A round platter for parts of up to 100 kg sits on a bought rotary table, and this piece links the two. Measure from the rotary table's face, on its axis.

The face is 150 mm across, with a 60 mm centring bore and six M6 threads on a 124 mm circle. The bore runs right through the rotary table, and fingers or chips must not get into it. The platter's underside lies at 18.9 mm. It has a 50 mm centring bore, 13 mm deep, and six M6 screws from above on a 160 mm circle, offset by 30° from the lower ones. They reach 11.5 mm below the platter.

In between, a fixed sheet-metal deck leaves an opening of 190 mm. The drive can give 160 N m. The platter must run true and come off without disturbing the joint below. 50 a year.

Running true means centring on both sides, so this is a turned disc of 6061-T6. A 59.96 mm pilot, 3 mm long, enters the rotary table. A 49.96 mm spigot, 8 mm high, enters the platter. The disc has no centre hole, and so it closes the bore below.

At 180 mm across it passes the deck's opening with 5 mm to spare all round, and keeps 7 mm of metal outside the platter's threads. Those are tapped right through the 18.9 mm thickness.

The lower screws' heads are sunk 6.5 mm to lie below the platter's seat, which leaves 12.4 mm under them. The platter can therefore be taken off while the hub stays bolted down. At 8 kN a screw and a friction of 0.15, the lower ring holds 6 x 8000 x 0.15 x 0.062 = 446 N m against 160.

The model, in build123d:

```python
"""Table hub."""

from dataclasses import dataclass
from build123d import *

DECK_Z = 820
HEAVY_SKIN = 1.9
TUBE = 50
BEARER_Z = DECK_Z - HEAVY_SKIN - TUBE / 2
TOP_BEAM_Z = BEARER_Z - TUBE
PLATE_T = 15
PLATE_TOP = TOP_BEAM_Z + TUBE / 2 + PLATE_T
PLATTER_Z = 825
PLATTER_BORE = 50
PLATTER_SCREW_R = 80
ROTARY_FACE = 23
ROTARY_PILOT = 60
ROTARY_SCREW_R = 62
TABLE_HUB_D, TABLE_HUB_T = 180, PLATTER_Z - PLATE_TOP - ROTARY_FACE
LEAD_IN = 0.5
SLIP = 0.04
PITCH = {2.5: 0.45, 3: 0.5, 4: 0.7, 5: 0.8, 6: 1, 8: 1.25}
CLEAR = {2.5: 2.9, 3: 3.4, 4: 4.5, 5: 5.5, 6: 6.6, 8: 9}


@dataclass(frozen=True)
class Bore:
    """Like holes. Each place lies on the surface, with its z pointing out of the metal."""

    places: list
    d: float
    depth: float
    tap: bool = False
    ream: bool = False
    blind: bool = False
    sink: float = 0
    fine: float = 0  # the pitch, if it isn't the coarse one

    @property
    def pitch(self):
        return self.fine or PITCH[self.d]

    @property
    def drilled(self):
        """The depth of the drill's full diameter."""
        return self.depth + (2 * self.pitch if self.tap else 1 if self.ream else 0) * self.blind


def drill(*bores):
    for bore in bores:
        r, over = bore.d / 2, 0.2
        mouth = [(r, r - bore.sink / 2), (bore.sink / 2 + over, over)] if bore.sink else [(r, over)]
        pilot_r = r - (bore.pitch / 2 if bore.tap else 0.1)
        floor = [(0, -bore.drilled), (pilot_r, -bore.drilled), (pilot_r, -bore.depth)] if bore.drilled > bore.depth else [(0, -bore.depth)]
        cutter = revolve(shape([*floor, (r, -bore.depth), *mouth, (0, over)]), Axis.Z, mode=Mode.PRIVATE)
        with Locations(*bore.places):
            add(cutter, mode=Mode.SUBTRACT)


def polar(r, angles, z=0, turn=Rot()):
    return [Rot(0, 0, a) * Pos(r, 0, z) * turn for a in angles]


def spaced(count, first=0.0):
    return [(k + first) * 360 / count for k in range(count)]


def broken(points):
    """A profile in which each corner (r, z, c) has a chamfer of c."""
    out = []
    for before, point, after in zip(points[-1:] + points[:-1], points, points[1:] + points[:1]):
        corner = Vector(point[:2])
        ends = [corner + (Vector(other[:2]) - corner).normalized() * point[2] for other in (before, after)] if len(point) == 3 else [corner]
        out += [(round(p.X, 4), round(p.Y, 4)) for p in ends]
    return out


def shape(points, plane=Plane.XZ, corner=0):
    """A polygon as a sketch; on XZ it is the half section of a turned piece."""
    with BuildSketch(plane) as sketch:
        Polygon(*broken(list(points)), align=None)
        if corner:
            fillet(sketch.vertices(), corner)
    return sketch.sketch


def table_hub_profile():
    """It closes the rotary table's bore against fingers and chips."""
    top, spigot_r, pilot_r = TABLE_HUB_T, (PLATTER_BORE - SLIP) / 2, (ROTARY_PILOT - SLIP) / 2
    return [(0, top + 8), (spigot_r, top + 8, 1), (spigot_r, top), (TABLE_HUB_D / 2, top, 1), (TABLE_HUB_D / 2, 0, 1), (pilot_r, 0), (pilot_r, -3, LEAD_IN), (0, -3)]


def table_hub_bores():
    screws = polar(ROTARY_SCREW_R, spaced(6, 0.5), TABLE_HUB_T)
    return {"heads": Bore(screws, 11, 6.5, blind=True), "screws": Bore(screws, CLEAR[6], TABLE_HUB_T), "platter": Bore(polar(PLATTER_SCREW_R, spaced(6), TABLE_HUB_T), 6, TABLE_HUB_T, tap=True)}


with BuildPart() as hub:
    revolve(shape(table_hub_profile()), Axis.Z)
    drill(*table_hub_bores().values())

result = hub.part
```
